The rear shell of a toy robot's torso houses four AA cells, up to 14.5 x 50.5 mm, and carries half of each shoulder mount. Positions are across from the centre, up from the floor and back from the flat seam with the front shell: upper screws at ±34.2, 207, joined 11 mm ahead of the seam; lower screws at ±25.6, 121.3, clamping 1.6 mm leg-key webs and taking 10 N crosswise; square leg pegs, 13 mm over corners, 127.5 up; a 20 mm wide neck held 207.4 to 208.9 up; servo boxes sliding down over plates 20 mm high, 44 to 47 out, centred 206.2 up. Cell contacts are 0.4 mm strips, 14.4 mm deep, with 1.1 mm domes and springs 4.8 mm long when fitted, pushing 7 N. The door, 63 x 64 x 1.8 mm with two tabs below, centres 170 up, its M3 screw, kept in the door by a washer 6 x 0.6 mm, at 207.5. The battery lead, two 1.3 mm wires, starts at 2.8 mm wide contact tags that pass through the bay's floor, and is held so that a pull doesn't reach them. Build 40,000 a year.

The cells set the size. Four at 14.7 mm pitch need a bay 59.2 mm high. Along a cell, 50.3 + 4.8 + 1.1 + two 0.4 mm strips make it 57 mm wide. Its floor lies 15.3 mm behind the seam and the outer face at 32 mm, so the largest cell still clears the door by 0.4 mm.

The shell is moulded in ABS, 1.8 mm thick, and opens square to the seam. Bay, door recess and screw wells come from outside, ribs and tubes from inside. T-shaped ribs on the bay's ends hold the contact strips, which slide in from the door side. The upper screw tubes run 11 mm past the seam to their joint. The lower ones end in a nose that presses on the key's web. A brass M3 insert goes hot into a post under the door's ear, since cells are changed often and a thread cut in ABS would wear. Two windows under the recess's lower edge take the door's tabs.

A plain floor wouldn't show which way the cells go, and a toy with changeable cells must. So each cell's outline with +, - and 1.5 V is sunk 0.3 mm into the bay's 1.6 mm floor, which leaves 1.3 mm: the top cell's plus end toward +x, the others in turn. The ribs between the cells leave 13.3 mm, too little for the cell's full 14.3 mm, so the outline is four fifths of its size, 11.4 x 40.2 mm.

The part in CadQuery (millimetres):

```python
"""Torso back, drawn lying on its seam (z = 0): x runs across from the centre, y up from the floor, z back from the seam."""

from math import atan2, radians, tan
import cadquery as cq

WALL = 1.6
TORSO_WALL = 1.8
DRAFT, BORE_DRAFT = 0.7, 0.55
PLAY = 0.1
TALL = 45  # ribs and bosses run up into the shell's roof
CLEAR_R = 1.45
WELL_R = 2.75
BOSS_R, TUBE_R = 2.6, 4.1
SPIGOT, SEAT = 1.5, 1.6  # the boss enters the tube so far; the floor under the head


def both(*half):
    """An outline that is symmetric about x = 0, from its right half, listed upward."""
    return (*half, *((-x, y, blend) for x, y, blend in half[::-1] if x))


TORSO_SEAM = both((0, 103, 14), (30.5, 107, 12), (41.3, 127, 10), (42.4, 172, 20), (40.8, 245, 2), (0, 250, 9))
TORSO_BACK = ((0, 0, TORSO_SEAM),
              (22, 4, both((0, 106.5, 14), (29.5, 110, 12), (40.4, 128, 10), (41.6, 172, 20), (40.1, 236, 2), (0, 242, 9))),
              (29, 2.5, both((0, 111, 14), (27.8, 113.5, 11), (38.8, 130, 10), (40.3, 172, 20), (39.2, 213, 3), (0, 224, 14))),
              (32, 1, both((0, 131, 12), (26, 132, 6), (36.8, 135, 3), (38, 172, 16), (37.6, 203, 2), (0, 217.5, 14))))
COLLAR_TOP = 227.5
COLLAR_R = 92
SHOULDER_X = 35  # beyond this the collar is roofed over
DECK = (207.4, 208.9)  # the floor of the collar
TOP_SCREWS, HIP_CLAMPS = ([(s * x, y) for s in (1, -1)] for x, y in ((34.2, 207), (25.6, 121.3)))  # the lower two also clamp the hip keys
TORSO_JOINT = 11  # the back's upper screw tubes reach so far into the front
SLOT_MOUTH = 0.3  # the lead-in of a slot that pinches wires
BACK_FACE = TORSO_BACK[-1][0]
DOOR_W, DOOR_H, DOOR_T, BAY_Y = 63, 64, 1.8, 170
EAR_Y = 207.5
EAR_R = 5
EAR_T = 3.8
KEEPER_R, KEEPER_T = 3, 0.6  # the retaining washer that keeps the M3 screw in the door
INSERT_TOP = BACK_FACE - EAR_T - KEEPER_T
DOOR_TABS = (-16, 16)
INSERT_R, INSERT_L = 2, 4  # M3 heat-set insert
CELL_D, CELL_L, CELL_PITCH = 14.3, 50.3, 14.7  # IEC LR6 (AA)
BAY_W, BAY_H, BAY_FLOOR = 57, 59.2, 15.3
MARK_DEEP = 0.3  # the cells' marks are sunk so far into the bay's floor
CELL_ROWS = [BAY_Y + (1.5 - k) * CELL_PITCH for k in range(4)]
TAG_W = 2.8
BATTERY_WIRE_D = 1.3
WIRE_GAP = 0.15
GRIP_X, GRIP_END = -20, BAY_FLOOR - WALL - 5  # the slotted rib under the bay that holds the battery lead
HEAD_Y = 7  # the head's seam lies so far ahead of the torso's
NECK_W = 20
NECK_BACK = 10
SOCKET_Y = -13.8
SOCKET_FACE = 13.3
PLATE_W = 20
PLATE_T = 3
PLATE_UP = 2.1
HORN_R = 5
SWING_X, FLANGE_Z, FLANGE_GAP = 55.5, 220, 0.3
LEG_X = 52.5
HIP = (0, 127.5)
HIP_IN = 9.6
KEY_R = 6.5
HIP_BOSS_R = 13
KEY_LUG_T = 4
KEY_WEB = 1.6
KEY_JOINT = KEY_LUG_T / 2 + 2 * PLAY
HIP_FACE = LEG_X - HIP_IN - 0.2


def blended(corners):
    """Three points for each corner (point, blend): where the blend starts, the corner, where it ends."""
    points = []
    for i, (p, blend) in enumerate(corners):
        before, after = corners[i - 1][0] - p, corners[(i + 1) % len(corners)][0] - p
        points += [p + before * min(blend / before.Length, 0.48), p, p + after * min(blend / after.Length, 0.48)]
    return points


def inside(rings, wall):
    """The corners of a pod's levels, moved in by wall, square to the facets that meet there."""
    count, moved = len(rings[0]), []
    facet = lambda k, i: (rings[k + 1][(i + 1) % count][0] - rings[k][i][0]).cross(rings[k + 1][i][0] - rings[k][(i + 1) % count][0]).normalized()
    for k, ring in enumerate(rings):
        top, row = k == len(rings) - 1, []
        for i, (p, blend) in enumerate(ring):
            normals = [facet(a, b % count) for a in (k - 1, k) if 0 <= a < len(rings) - 1 for b in (i - 1, i)]
            step = cq.Vector(0, 0, wall * top)
            for _ in range(30):
                pull = sum((n * (wall - n.dot(step)) for n in normals), cq.Vector()) * (1 / len(normals))
                step += cq.Vector(pull.x, pull.y, pull.z * (k > 0 and not top))
            come, go = p - ring[i - 1][0], ring[(i + 1) % count][0] - p
            turn = atan2(come.cross(go).z, come.dot(go))
            row.append((p - step, max(blend - wall * tan(turn / 2), 0.4)))
        moved.append(row)
    return moved


def pod(levels, wall=0.0):
    """A crowned body, lofted from the seam through its levels. With wall it is the room inside."""
    rings = [[(cq.Vector(x, y, height), blend) for x, y, blend in corners] for height, _, corners in levels]
    rings = [blended(ring) for ring in (inside(rings, wall) if wall else rings)]
    between = lambda a, b, t: [p + (q - p) * t for p, q in zip(a, b)]
    share = lambda a, b, blend: min(blend * len(a) / sum((q - p).Length for p, q in zip(a, b)), 0.48)
    middle = sum(rings[-1], cq.Vector()) * (1 / len(rings[-1]))
    rings.append([(p + middle) * 0.5 for p in rings[-1]])
    last = first = rings[0]
    spans = [span for i in range(0, len(first), 3) for span in ((i, i + 1, i + 2), (i + 2, (i + 3) % len(first)))]
    curve = lambda ring, span: cq.Edge.makeBezier([ring[i] for i in span])
    closed = lambda ring: cq.Wire.assembleEdges([curve(ring, span) for span in spans])
    faces = []
    for k in range(1, len(levels)):
        blend = max(levels[k][1] - wall / 3, 0.3)
        start, end = (between(rings[k], rings[j], share(rings[k], rings[j], blend)) for j in (k - 1, k + 1))
        # straight up to the level's blend, then round it; the loft's flat ends are left out
        faces += [cq.Face.makeRuledSurface(curve(last, span), curve(start, span)) for span in spans]
        sections = [[a * (1 - t) ** 2 + p * (2 * t * (1 - t)) + b * t ** 2 for a, p, b in zip(start, rings[k], end)]
                    for t in (0, 0.25, 0.5, 0.75, 1)]
        bend = cq.Solid.makeLoft([closed(section) for section in sections])
        faces += [face for face in bend.Faces() if face.geomType() != "PLANE"]
        last = end
    faces += [cq.Face.makeFromWires(closed(ring)) for ring in (first, last)]
    return cq.Solid.makeSolid(cq.Shell.makeShell(faces))


def outline(corners, z=0.0, inset=0.0):
    """A closed wire through corners (x, y, blend), counter-clockwise, with an arc in each blended corner."""
    points, ends = [cq.Vector(x, y, z) for x, y, _ in corners], []
    for i, p in enumerate(points):
        come, go = p - points[i - 1], points[(i + 1) % len(points)] - p
        blend = min(corners[i][2], 0.49 * come.Length, 0.49 * go.Length)
        come, go = come.normalized(), go.normalized()
        slant = come.cross(go).z / (1 + come.dot(go))
        p = p + cq.Vector(-come.y - go.y, come.x + go.x, 0) * (inset / (1 + come.dot(go)))
        blend = blend and max(blend - inset * slant, 0.1)
        ends.append((p - come * blend, come, p + go * blend, blend))
    edges = []
    for (start, way, end, blend), following in zip(ends, ends[1:] + ends[:1]):
        if blend:
            edges.append(cq.Edge.makeTangentArc(start, way, end))
        edges.append(cq.Edge.makeLine(end, following[0]))
    return cq.Wire.assembleEdges(edges)


def prism(corners, z0, z1, draft=DRAFT):
    """An outline at z0, drawn to z1. It narrows on the way by the draft angle, or widens if that is negative."""
    if not draft:
        return cq.Solid.extrudeLinear(outline(corners, z0), [], cq.Vector(0, 0, z1 - z0))
    return cq.Solid.makeLoft([outline(corners, z0), outline(corners, z1, abs(z1 - z0) * tan(radians(draft)))], True)


def block(x0, x1, y0, y1, z0, z1, draft=DRAFT, blend=0):
    (x0, x1), (y0, y1) = sorted((x0, x1)), sorted((y0, y1))
    return prism(((x0, y0, blend), (x1, y0, blend), (x1, y1, blend), (x0, y1, blend)), z0, z1, draft)


def rib(x0, x1, y0, y1, z0=0):
    """A wall that hangs from a shell's roof down to z0."""
    return block(x0, x1, y0, y1, z0, TALL, -DRAFT)


def disc(x, y, *profile):
    """A round body about an upright line, from (radius, z) pairs."""
    points = [(0, profile[0][1])] * bool(profile[0][0]) + list(profile) + [(0, profile[-1][1])] * bool(profile[-1][0])
    body = cq.Workplane("XZ").polyline(points).close().revolve(360, (0, 0, 0), (0, 1, 0))
    return body.val().moved(cq.Location((x, y, 0), (0, 0, 17)))


def post(x, y, r, z0, z1, draft=0.0):
    return disc(x, y, (r, z0), (r - abs(z1 - z0) * tan(radians(draft)), z1))


def lying(x, y, angle, *profile):
    """The upper half of a round body that lies in the seam and points along angle; profile is (radius, distance from x, y)."""
    points = [(0, profile[0][1])] * bool(profile[0][0]) + list(profile) + [(0, profile[-1][1])] * bool(profile[-1][0])
    body = cq.Workplane("XY").polyline([(d, r) for r, d in points]).close().revolve(180, (0, 0, 0), (1, 0, 0))
    return body.val().moved(cq.Location((x, y, 0), (0, 0, angle)))


def ridge(x0, x1, y, r):
    """The upper half of a square bar along x that stands on its corner in the seam."""
    return (cq.Workplane("YZ", origin=(x0, 0, 0))
            .polyline([(y - r - 1, -1), (y + r + 1, -1), (y, r)]).close().extrude(x1 - x0).val())


def flipped(corners):
    return tuple((-x, y, blend) for x, y, blend in corners[::-1])


def group(*shapes):
    """Several bodies on one workplane, to be added or cut together."""
    return cq.Workplane("XY").newObject(list(shapes))


def hollowed(outer, room, fittings):
    """A shell: its outer body less the room inside, where the fittings (ribs, bosses) are left standing. Some reach beyond the seam."""
    beyond = block(-300, 300, -300, 300, -TALL, 0, 0)
    proud = [solid for f in fittings if f.BoundingBox().zmin < -0.01 for solid in f.intersect(beyond).Solids()]
    shell = outer.cut(room.cut(*fittings))
    return shell.fuse(*proud) if proud else shell


def screw_tube(x, y, joint):
    return post(x, y, TUBE_R, joint - SPIGOT, TALL, -DRAFT)


def screw_well(x, y, joint):
    """Through a tube: the recess for the other half's boss, the clearance hole and the well for the head."""
    mouth = WELL_R + (TALL - joint) * tan(radians(DRAFT))
    return disc(x, y, (BOSS_R + 0.4, joint - SPIGOT - 0.1), (BOSS_R + PLAY, joint - SPIGOT + 0.4), (BOSS_R + PLAY, joint), (CLEAR_R, joint),
                (CLEAR_R, joint + SEAT), (WELL_R, joint + SEAT), (mouth, TALL + 2))


def head_well(x, y, joint):
    """Through a tube that has no recess: the clearance hole and the well for the head."""
    return disc(x, y, (CLEAR_R, 0), (CLEAR_R, joint + SEAT), (WELL_R, joint + SEAT), (WELL_R + (TALL - joint) * tan(radians(DRAFT)), TALL + 2))


def lead_slot(place, wires, d):
    """A slot along x, as wide as one wire. The wires are pressed in one above the other, and stay there."""
    return [shape.moved(cq.Location(place)) for shape in (
        block(-4, 4, -d / 2, d / 2, -0.5, SLOT_MOUTH + wires * (d + WIRE_GAP), BORE_DRAFT),
        block(-4, 4, -d / 2 - SLOT_MOUTH - 0.1, d / 2 + SLOT_MOUTH + 0.1, -0.1, SLOT_MOUTH + 0.1, 45))]


def collar(fall):
    """All that lies under the collar's arched rim, which falls away from the seam."""
    arch = (cq.Workplane("XY", origin=(0, -COLLAR_R, -70)).circle(COLLAR_R).extrude(140)
            .union(group(block(-99, 99, -170, -COLLAR_R + 50, -70, 70, 0))))
    return arch.val().moved(cq.Location((0, COLLAR_TOP, 0), (fall, 0, 0)))


def shoulders(fall):
    """The collar's roof on each side of the head."""
    under = collar(fall).moved(cq.Location((0, -TORSO_WALL, 0)))
    return [block(s * SHOULDER_X, s * 60, 200, 240, 0, TALL, -DRAFT).cut(under) for s in (1, -1)]


def torso_body(levels, wall=0.0):
    """Half of the torso with its two hip bosses, or the room in it."""
    end = HIP_FACE - wall
    hips = [lying(0, HIP[1], angle, (HIP_BOSS_R - wall, 31 - wall), (HIP_BOSS_R - wall, end - 0.5), (0, end)) for angle in (0, 180)]
    return pod(levels, wall).fuse(*hips)


def servo_mounts():
    """Half of the T-shaped plate on each side, which a servo's socket slides down over. The socket's barb catches under its square lower edge."""
    y, face = FLANGE_Z + SOCKET_Y, SWING_X - SOCKET_FACE
    plate, low, high = face + PLATE_UP - FLANGE_GAP, y - PLATE_W / 2, y + PLATE_W / 2
    edge = ((plate, low, 0), (plate + PLATE_T, low, 0), (plate + PLATE_T, high, 0.6), (plate, high, 0.6))
    return [solid for s in (1, -1) for solid in (
        block(s * 40.2, s * (face - PLAY), low, high - 1.5, 0, 11.5),
        block(s * 41, s * (plate + 1), low + 0.4, high - 0.4, 0, HORN_R),
        prism(edge if s > 0 else flipped(edge), 0, PLATE_W / 2))]


def torso_notches(neck):
    """What opens into the seam: hip keys, the hollows of the servo mounts and the neck."""
    y = FLANGE_Z + SOCKET_Y
    keys = [ridge(s * 36, s * 45, HIP[1], KEY_R + PLAY / 2) for s in (1, -1)]
    mounts = [block(s * 41.2, s * 45.4, y - 8, y + 8, -1, HORN_R - WALL) for s in (1, -1)]
    return [*keys, *mounts, block(-NECK_W / 2 - 0.2, NECK_W / 2 + 0.2, DECK[0] - 2, DECK[1] + 2, -1, neck + PLAY)]


def door_outline(gap):
    w, low, high, r = DOOR_W / 2 + gap, BAY_Y - DOOR_H / 2 - gap, BAY_Y + DOOR_H / 2 + gap, EAR_R + gap
    return both((w, low, 1), (w, high, 1), (r, high, 2), (r, EAR_Y + r, r))


def bay_block(grow=0.0):
    return block(-BAY_W / 2 - grow, BAY_W / 2 + grow, BAY_Y - BAY_H / 2 - grow, BAY_Y + BAY_H / 2 + grow, BAY_FLOOR - grow, TALL, -DRAFT,
                 blend=0.5 + grow)


def tab_windows():
    low = BAY_Y - DOOR_H / 2 - 0.2
    return [block(x - 4.3, x + 4.3, low - 2.6, low, BACK_FACE - 6, BACK_FACE - DOOR_T + PLAY, 0) for x in DOOR_TABS]


def contact_ribs():
    """T-shaped ribs on the bay's two ends; the contacts slide down behind them, and the domes stand out far enough for a cell's plus end."""
    ribs, top = [], BAY_FLOOR + 9
    for s, rows in ((1, (-2, 0, 2)), (-1, (-2, -1, 1, 2))):
        for k in rows:
            y = BAY_Y + k * CELL_PITCH
            ribs.append(block(s * (BAY_W / 2 - 2.2), s * (BAY_W / 2 - 1), y - 2.4 + (k == -2) * 1.5, y + 2.4 - (k == 2) * 1.5, BAY_FLOOR - 0.5, top))
            ribs.append(block(s * (BAY_W / 2 - 1.6), s * (BAY_W / 2 + 0.6), y - 0.65, y + 0.65, BAY_FLOOR - 0.5, top - 0.5))
    return ribs


def cell_marks():
    """For each cell its outline, +, - and 1.5 V, sunk into the bay's floor; the top cell's plus end points toward +x, the others' in turn.
    The outline is four fifths of the cell's size, to lie between the ribs. Marks so shallow need no draft."""
    low, high = BAY_FLOOR - MARK_DEEP, BAY_FLOOR + 0.1
    mark = lambda *corners: prism([(x, y, 0) for x, y in corners], low, high, 0)
    bar = lambda x0, x1, y0, y1: block(x0, x1, y0, y1, low, high, 0)
    end, side, marks = 0.4 * CELL_L, 0.4 * CELL_D, []
    for row, y in enumerate(CELL_ROWS):
        s = (-1) ** row
        marks += [shape.moved(cq.Location((0, y, 0))) for shape in (
            # the cell's body and the nub of its plus end
            bar(-s * end, s * (end - 1), -side, side).cut(bar(s * (0.6 - end), s * (end - 1.6), 0.6 - side, side - 0.6)),
            bar(s * (end - 1.3), s * end, -2, 2),
            # + and -
            bar(s * 14 - 2.2, s * 14 + 2.2, -0.4, 0.4), bar(s * 14 - 0.4, s * 14 + 0.4, -2.2, 2.2),
            bar(-s * 14 - 2.2, -s * 14 + 2.2, -0.4, 0.4),
            # 1.5 V
            mark((-5.2, -2.5), (-4.4, -2.5), (-4.4, 2.5), (-5.1, 2.5), (-6.3, 1.7), (-6.3, 0.8), (-5.2, 1.5)),
            bar(-3.6, -2.8, -2.5, -1.7),
            mark((-2, -2.5), (1, -2.5), (1, 0.4), (-1.2, 0.4), (-1.2, 1.7), (1, 1.7), (1, 2.5), (-2, 2.5), (-2, -0.4), (0.2, -0.4),
                 (0.2, -1.7), (-2, -1.7)),
            mark((4.2, -2.5), (5, -2.5), (6.4, 2.5), (5.55, 2.5), (4.6, -0.9), (3.65, 2.5), (2.8, 2.5)))]
    return marks


def clamp_tube(x, y):
    """A screw tube whose nose presses on the web of a hip key."""
    return disc(x, y, (BOSS_R, KEY_WEB / 2), (BOSS_R, KEY_JOINT), (TUBE_R, KEY_JOINT), (TUBE_R + TALL * tan(radians(DRAFT)), TALL))


ledge, ear = BACK_FACE - DOOR_T, BACK_FACE - EAR_T
foot = INSERT_TOP - INSERT_L
fittings = [rib(-45, 45, *DECK), *shoulders(1), bay_block(WALL), post(0, EAR_Y, EAR_R + 1.6, ear - WALL, TALL, -DRAFT),
            post(0, EAR_Y, 2 * INSERT_R, INSERT_TOP - INSERT_L - 2.8, TALL, -DRAFT),
            rib(-DOOR_W / 2 - 1.7, DOOR_W / 2 + 1.7, BAY_Y - DOOR_H / 2 - 1.7, BAY_Y + DOOR_H / 2 + 1.7, ledge - WALL),
            rib(GRIP_X - 0.6, GRIP_X + 0.6, BAY_Y - 5, BAY_Y + 5, GRIP_END),
            *(screw_tube(x, y, -TORSO_JOINT) for x, y in TOP_SCREWS), *(clamp_tube(x, y) for x, y in HIP_CLAMPS)]

result = (
    cq.Workplane(obj=hollowed(torso_body(TORSO_BACK).intersect(collar(1)), torso_body(TORSO_BACK, TORSO_WALL), fittings))
    .union(group(*servo_mounts()))
    .cut(group(*torso_notches(NECK_BACK - HEAD_Y), *(screw_well(x, y, -TORSO_JOINT) for x, y in TOP_SCREWS),
               *(head_well(x, y, KEY_JOINT) for x, y in HIP_CLAMPS), *lead_slot((GRIP_X, BAY_Y, GRIP_END), 2, BATTERY_WIRE_D)))
    # the bay, the door's recess and the finger hollow round its ear
    .cut(group(bay_block(), prism(door_outline(0.2), ledge, BACK_FACE + 1, 0), post(0, EAR_Y, EAR_R - 0.2, ear, BACK_FACE + 1),
               disc(0, EAR_Y, (EAR_R + 1, BACK_FACE - 0.7), (EAR_R + 4.4, BACK_FACE + 0.3))))
    .cut(group(*tab_windows(),
               *(block(x - 4.3, x + 4.3, BAY_Y - DOOR_H / 2 - 0.2, BAY_Y - BAY_H / 2 + 1, ledge - 2, BACK_FACE, 0) for x in DOOR_TABS)))
    # the insert's knurl is melted into this hole; it is drawn as it is afterwards
    .cut(group(disc(0, EAR_Y, (INSERT_R - 0.3, foot - 1.5), (INSERT_R - 0.25, foot), (INSERT_R - 0.02, foot), (INSERT_R - 0.02, INSERT_TOP),
                    (KEEPER_R + PLAY, INSERT_TOP), (KEEPER_R + PLAY, ear + 1))))
    .union(group(*contact_ribs(),
                 *(block(-18, 18, BAY_Y + k * CELL_PITCH - 0.7, BAY_Y + k * CELL_PITCH + 0.7, BAY_FLOOR - 0.5, BAY_FLOOR + 3)
                   for k in (-1, 0, 1))))
    .cut(group(*(block(-BAY_W / 2 - 0.1, -BAY_W / 2 + 1, y - TAG_W / 2 - 0.3, y + TAG_W / 2 + 0.3, BAY_FLOOR - 3, BAY_FLOOR + 0.1, 0)
                 for y in CELL_ROWS[::3])))
    .cut(group(*cell_marks()))
    # the shallow panel beside the door
    .cut(group(block(DOOR_W / 2, 36.4, 143, 197, BACK_FACE - 0.3, BACK_FACE + 1, 0, blend=0.5)))
)
```
